The free wheel at the end of a rubber track turns on this fixed axle, in sea water and sand. The wheel has two plastic bushes of 25 mm bore that swell slightly when wet. Two side plates, 8 mm thick with 64 mm between their inner faces, hold the axle in slots 16.4 mm wide. It must slide along these without turning, because springs push it outward and stones push it back. At each end a spring cap with a 5 mm floor is fixed by an M8 x 20 screw. The cap must be tight on the axle and still clear the plate. At full recoil the springs push on the two caps with 4 kN in all, along lines 18.5 mm outside the plates, against the wheel's bushes, which are centred 11 mm inside them. Eight are needed a year.

The axle sits in sea water and its sliding faces can't keep a coating, so I turn it from 316 stainless.

The middle is 24.9 mm in diameter, which leaves the bushes 0.1 mm of play to swell into. Between spring and bush lie 18.5 + 8 + 11 = 37.5 mm: 2 kN × 37.5 mm = 75 N m, or 50 MPa. At the flatted ends, beside the thread, 2 kN × 26.7 mm give about 72 MPa. The bushes set the diameter, not strength.

Its shoulders are 63.6 mm apart, 0.2 mm short of each plate. The ends are 20 mm round with two milled flats 16 mm apart, which slide in the slots and stop the axle turning. Each end stands 0.2 mm beyond its plate's outer face, so the cap seats on metal and stays free of the plate. The M8 threads are drilled 19 mm deep for the 15 mm that the screw reaches in.

The part in FreeCAD (millimetres):

```python
"""Idler axle. Its flats slide in the side plates' slots. The caps seat on its ends, clear of the plates."""

import math
import FreeCAD as App
import Part
from FreeCAD import Vector

BUSH_PLAY = 0.1  # of journals in the wet acetal bushes, which swell by 0.04
SIDE_GAP = 64
SIDE_T = 8
AXLE_END_D, AXLE_FLATS, SLIDE_PLAY = 20, 16, 0.2  # the play is on each side
AXLE_CAP = dict(length=24, w=28, floor=5)
PITCH = {2.5: 0.45, 3: 0.5, 4: 0.7, 5: 0.8, 6: 1, 8: 1.25, 10: 1.5, 12: 1.75}


def half_section(*points):
    """The section of a turned piece as (diameter, z); a third number chamfers that corner."""
    spots = [Vector(0, p[0] / 2, p[1]) for p in points]
    path = []
    for k, (p, spot) in enumerate(zip(points, spots)):
        if len(p) == 3:
            for n in (spots[k - 1], spots[(k + 1) % len(spots)]):
                path.append(spot + (n - spot).normalize() * p[2])
        else:
            path.append(spot)
    return Part.Face(Part.makePolygon(path + path[:1]))


def tap(spot, inward, m, engaged):
    """Blind threads, drilled about three pitches deeper than the screws reach."""
    depth = math.ceil(2 * (engaged + 3 * PITCH[m])) / 2
    return Part.makeCylinder(m / 2, depth, spot, inward)


end, near, far, d = SIDE_T + SLIDE_PLAY, SLIDE_PLAY, SIDE_GAP - SLIDE_PLAY, AXLE_END_D
section = half_section((0, -end), (d, -end, 0.5), (d, near), (25 - BUSH_PLAY, near, 1), (25 - BUSH_PLAY, far, 1), (d, far), (d, SIDE_GAP + end, 0.5), (0, SIDE_GAP + end))
axle = section.revolve(Vector(0, 0, 0), Vector(0, 0, 1), 360)

cutters = []
for z in (-end, far):
    for y in (AXLE_FLATS / 2, -AXLE_FLATS / 2 - d):
        cutters.append(Part.makeBox(2 * d, d, end + near, Vector(-d, y, z)))
for z, inward in ((-end, 1), (SIDE_GAP + end, -1)):
    cutters.append(tap(Vector(0, 0, z), Vector(0, 0, inward), 8, 20 - AXLE_CAP["floor"]))

result = axle.cut(cutters).removeSplitter()
Part.show(result)
```
